Job: carry a vertical push rod sideways from its guide rail, through a slot in a wall. Stroke 180 mm, 120 arms a year.

Datum: rod axis at x = 0, seat of the rod's drip cup at z = 0. Sizes in mm.

- Rod and 28 mm cup are drawn down by an M5 screw from below. The rod's tip, 156 mm above the seat, passes a hole with 2 mm to spare all round.
- Two guide blocks on one side, their faces 4.8 mm from the rod's axis: centres at x 135, z −2 and +58. Each has four M3 threads, 3.5 deep, 20 apart along x and 15 along z.
- Screw-nut block on the opposite side, its face also 4.8 mm from the axis: two M3 screws at x 124.5 and 145.5, z 58.
- Sensor flag, same side as the nut block: two M3 screws at x 143.8, z 24 and 32.
- Wall slot at x 109 to 110.5: 14 wide, centred on the rod; over the stroke it leaves room from z −18 to +4.
- A bumper at x 43 stops the arm at z −14.
- Sensors begin at x 152.

The rod pushes with up to 140 N.

The slot decides the shape: a narrow beam on edge, widening to a tall pad once it is through. I laser cut it in one piece from 9.5 mm 6061-T6 plate, with 0.5 mm to spare on the cup's seat, then mill the seat square to the plate's faces, and drill and tap the holes. Left as cut, an edge 0.1 mm out of square over the 9.5 mm would lean the rod's tip by 1.6 mm.

The beam is 14 mm high, from the cup's seat down to the bumper. That leaves 4 mm above and below it in the slot at the ends of the stroke, and 2.2 mm each side. Where the beam begins to widen, 112 mm from the rod, the stress is 140 × 112 / 311 = 50 N/mm², about a fifth of yield. The rod end gives by about 0.5 mm. A 7 mm radius blends beam into pad, and starts just past the wall.

The pad is 32 × 91 mm and ends 1 mm before the sensors. Its block screws sit in 6 mm counterbores with 5 mm of metal under the heads, so M3 × 8 screws enter the blocks by 3 mm. With the heads sunk, the nut block lies flat over them.

CAD program (FreeCAD, mm):

```python
"""Lift arm. Its origin lies under the rod, on the beam's underside: 14 mm below the cup's seat, from which the brief measures z."""

import FreeCAD as App
import Part
from FreeCAD import Vector

T = 1.52
CLEAR = {3: 3.4, 4: 4.5, 5: 5.5, 6: 6.6}
BLOCK_SCREWS = [(u, v) for u in (-7.5, 7.5) for v in (-10, 10)]
BLOCK_GRIP = 5  # what the blocks' screws clamp
FLAG_FIX = 16
FLAG_PITCH = 8
STATION_X = 557
ROD_THREAD = 5
ARM_T, ARM_H, ARM_NOSE, ARM_HALF, ARM_SPAN, ARM_R = 9.53, 14, 10, 16, (-6, 85), 7
LIFT_RAIL_X = 692
LIFT_BLOCKS = (12, 72)
ARM_REACH = LIFT_RAIL_X - STATION_X
NUT_BLOCK_SCREWS = (-10.5, 10.5)
LIFT_FORK_X = 716
LIFT_FLAG_Z = 42


def span(middle, length):
    return middle - length / 2, middle + length / 2


def prism(ends, corners):
    """A polygon, extruded along Y; a corner's third number is its radius."""
    points = [Vector(x, ends[0], z) for x, z, r in corners]
    outline = Part.makePolygon(points + points[:1])
    solid = Part.Face(outline).extrude(Vector(0, ends[1] - ends[0], 0))
    for x, z, r in corners:
        middle = Vector(x, sum(ends) / 2, z)
        solid = solid.makeFillet(r, [e for e in solid.Edges if e.CenterOfMass.distanceToPoint(middle) < 0.001])
    return solid


def holes(points, d, depth):
    return [Part.makeCylinder(d / 2, depth, Vector(x, -ARM_T / 2, z), Vector(0, 1, 0)) for x, z in points]


ARM_BLOCK_SCREWS = [(ARM_REACH + v, z + u) for z in LIFT_BLOCKS for u, v in BLOCK_SCREWS]
ARM_NUT_SCREWS = [(ARM_REACH + x, LIFT_BLOCKS[1]) for x in NUT_BLOCK_SCREWS]
LIFT_FLAG_X = LIFT_FORK_X + T / 2
ARM_FLAG_SCREWS = [(LIFT_FLAG_X - FLAG_FIX - STATION_X, z) for z in span(LIFT_FLAG_Z, FLAG_PITCH)]

near, far = span(ARM_REACH, 2 * ARM_HALF)
arm = prism(span(0, ARM_T), [(-ARM_NOSE, 0, 2), (near, 0, 3.5), (near, ARM_SPAN[0], 2), (far, ARM_SPAN[0], 2), (far, ARM_SPAN[1], 2), (near, ARM_SPAN[1], 2), (near, ARM_H, ARM_R), (-ARM_NOSE, ARM_H, 2)])
arm = arm.cut(holes(ARM_BLOCK_SCREWS, CLEAR[3], ARM_T))
arm = arm.cut(holes(ARM_BLOCK_SCREWS, 6, ARM_T - BLOCK_GRIP))
arm = arm.cut(holes(ARM_NUT_SCREWS + ARM_FLAG_SCREWS, 3, ARM_T))
arm = arm.cut(Part.makeCylinder(CLEAR[ROD_THREAD] / 2, ARM_H))

result = arm
Part.show(result)
```
